A laboratory instrument has a touch display let into its sloping front. A frame is needed that hides the display's edge and keeps liquid out of the joint round it.
- Recess in the case: floor 157.6 × 84.6 mm at the middles of its sides, 1 mm deep. The long sides bow out by 3.5 mm and the short ones by 2.5 mm; the corners have a radius of 14.3 mm.
- Display glass: 105.5 × 67 mm, centred and level with the recess floor, in an opening 0.4 mm larger all round.
- Picture: 95 × 54 mm, centred, touched with a finger up to its edges.
- The front is wiped with 70% ethanol, and gloved hands rub over it.
- 1,500 a year, one per instrument.

The frame has to bridge the 0.4 mm gap round the glass without covering the picture. A flat piece of silver, adhesive-backed polycarbonate film does this, cut on a steel-rule die, which suits 1,500 a year.

The window is 100 × 56 mm. It stays 2.5 mm clear of the picture at the sides and 1 mm above and below, so a finger reaches the edge of the picture. The film still overlaps the glass by 2.75 mm at the sides and 5.5 mm above and below. Outside the glass it sticks to more than 6 mm of the case all round, so the gap is closed from both sides.

At 1 mm thick the film is level with the recess's rim and leaves no step for a cloth to lift. The outline follows the recess with 0.3 mm of play, enough to lay it in by hand. The window's corners are rounded to 3 mm, so the film has no sharp notch to tear from.

CAD program (CadQuery, mm):

```python
"""Fascia."""

import cadquery as cq

FASCIA, FASCIA_BOW, FASCIA_R, FASCIA_T, WINDOW = (157, 84), (2.5, 3.5), 14, 1, (100, 56)


def fascia_outline():
    """Barrel-sided, with round corners."""
    x, y = FASCIA[0] / 2, FASCIA[1] / 2
    corner = x - FASCIA_BOW[0], y - FASCIA_BOW[1]
    return (
        cq.Sketch()
        .arc((-corner[0], -corner[1]), (0, -y), (corner[0], -corner[1]))
        .arc((corner[0], -corner[1]), (x, 0), (corner[0], corner[1]))
        .arc((corner[0], corner[1]), (0, y), (-corner[0], corner[1]))
        .arc((-corner[0], corner[1]), (-x, 0), (-corner[0], -corner[1]))
        .assemble()
        .vertices()
        .fillet(FASCIA_R)
        .reset()
    )


window = (
    cq.Workplane("XY")
    .box(*WINDOW, FASCIA_T, centered=(True, True, False))
    .edges("|Z")
    .fillet(3)
)

fascia = cq.Workplane("XY").placeSketch(fascia_outline()).extrude(FASCIA_T).cut(window)

result = fascia
```
